- Job: one side of an open-topped compartment that holds a 10 litre paint can.
- Datum: x rearward from the drive axle, z from the ground.
- Floor tray: underside at z = 150; its rear edge rises to x = 69, z = 228.
- Front bulkhead: rear face at x = -202 at z = 215, leaning forward 9.5 degrees.
- Can: stands on the tray, shoulder at z = 432; lifted out to the rear.
- Removable rear cover: leans forward 9.5 degrees; held through this wall by an M5 hand screw at x = 43.1, z = 302.8.
- An upright wall joins the outer face at x = -102.
- Paint hose: passes at x = -213, z = 425 in a grommet for a 24 mm hole.
- A spray tool moves 24 mm from the outer face.
- Load: half the can, 200 N with bumps.
- Paint and water. 400 a year.

The load is small. Even if the front weld carried it alone, 200 N over 172 x 2.28 mm is 0.5 MPa of shear. Handling and welding set the thickness, and 2.28 mm 5052 is stiff enough for both. Laser and brake make the wall with no tooling.

The front edge follows the bulkhead's lean from z = 282 to 452 for a straight weld. The top reaches z = 482, 50 mm above the can's shoulder. The rear edge leans parallel to the cover.

That rear edge is free, so I fold a rib along 188 mm of it. The rib turns outward, where the can cannot catch it on the way out. It stands 13 mm from the wall and leaves almost 11 mm to the moving tool.

A 5.5 mm hole passes the cover's screw, and a 24 mm hole takes the hose grommet.

The part in build123d (millimetres):

```python
"""Left paint wall: z = 0 is the tray's underside, 150 above the ground; the inner face is y = 0, and -y points outward."""

from math import radians, tan
from build123d import *

X = Vector(1, 0, 0)
Y = Vector(0, 1, 0)
SIDES = LEFT, RIGHT = -1, 1
SHEET = 2.28
TUBE = 25.4
CLEAR = {3: 3.4, 4: 4.5, 5: 5.5, 6: 6.6, 8: 9}
FRAME_Z = 190
DECK_Z = FRAME_Z + TUBE
BULKHEAD_X, SLOPE = -202, 9.5
ARCH_X = -8
LEG_Y = 210
SLEEVE_D = 38.1
PAINT_RIGHT, PAINT_LEFT = LEG_Y - SLEEVE_D / 2, -13
PAINT_Y = (PAINT_RIGHT + PAINT_LEFT) / 2
TRAY_Z = 150
TRAY_TOP = 228
TRAY_REAR = 69
WALL_FRONT_Z, WALL_TOP_Z, WALL_NOTCH = 452, 482, (-145, 282)
WALL_RIB = (12, 200, 11)  # from, to, width
PANEL_X = 81
PANEL_LEAN = SLOPE
PANEL_SCREW = (80, 25)
HOSE_WAY, HOSE_WAY_D = (-213, 425), 24
PANEL = Plane((PANEL_X, PAINT_Y, TRAY_TOP), x_dir=Y, z_dir=X.rotate(Axis.Y, -PANEL_LEAN))  # its inner face


def slab(plane, corners, thickness, mode=Mode.ADD):
    """An outline extruded from plane; a corner is (u, v) or (u, v, radius)."""
    with BuildSketch() as outline:
        Polygon(*[c[:2] for c in corners], align=None)
        for u, v, radius in (c for c in corners if len(c) == 3):
            fillet(outline.vertices().sort_by_distance((u, v, 0))[0], radius)
    extrude(plane * outline.sketch, thickness, dir=plane.z_dir, mode=mode)


def oblong(u0, v0, u1, v1, radius=None):
    return [(u, v, radius) if radius else (u, v) for u, v in ((u0, v0), (u1, v0), (u1, v1), (u0, v1))]


def holes(places, d, reach=8):
    """Holes through one wall, along the z axis of each place."""
    with Locations(*places):
        Hole(d / 2, reach)


def bend(a, b, up, t, angle=90, radius=None):
    """A bend toward up on the edge a-b of a sheet's inner face; seen from up the sheet lies left of a-b.
    Gives the plane of the flange: x along the edge, y away from the bend, z into the metal."""
    a, b = Vector(a), Vector(b)
    along = (b - a).normalized()
    hinge = Axis(a + up * (radius or t), -along)
    with BuildSketch(Plane(a, x_dir=along, z_dir=along.cross(up))) as edge:
        Rectangle((b - a).length, t, align=(Align.MIN, Align.MAX))
    revolve(edge.sketch, hinge, angle)
    inward = up.rotate(Axis((0, 0, 0), -along), angle)
    return Plane(hinge.position - inward * (radius or t), x_dir=along, z_dir=-inward)


def flange(a, b, up, t, width, angle=90, radius=None, corner=3):
    """A bend and a plain flange of that flat width."""
    plane, length = bend(a, b, up, t, angle, radius), (Vector(b) - Vector(a)).length
    slab(plane, [(0, 0), (length, 0), *oblong(0, 0, length, width, corner)[2:]], t)


side = LEFT

def bulkhead_x(z):
    return BULKHEAD_X - (z - DECK_Z) * tan(radians(SLOPE))

def rear(up, back=0):
    point = Vector(TRAY_REAR, 0, TRAY_TOP) + PANEL.y_dir * up + PANEL.z_dir * back
    return point.X, point.Z

start, end, rib = WALL_RIB
outline = [(WALL_NOTCH[0], TRAY_Z), (TRAY_REAR, TRAY_Z), rear(0), rear(0, -4), rear(start, -4), rear(start), rear(end), rear(end, -4), (*rear(WALL_TOP_Z - TRAY_TOP + 3, -4), 6),
           (ARCH_X - SLEEVE_D / 2, WALL_TOP_Z), (bulkhead_x(WALL_FRONT_Z), WALL_FRONT_Z), (bulkhead_x(WALL_NOTCH[1]), WALL_NOTCH[1]), (*WALL_NOTCH, 12)]
screw = PANEL.from_local_coords((0, PANEL_SCREW[0], -PANEL_SCREW[1]))
face = Plane((0, 0, -TRAY_Z), x_dir=X, z_dir=-Y)
with BuildPart() as wall:
    slab(face, outline, -side * SHEET)
    flange(*[face.from_local_coords((*rear(up), -side * SHEET)) for up in (end, start)][::side], Y * side, SHEET, rib)
    holes([face.location * Pos(screw.X, screw.Z)], CLEAR[5])
    if side == LEFT:
        holes([face.location * Pos(*HOSE_WAY)], HOSE_WAY_D)

result = wall.part
```
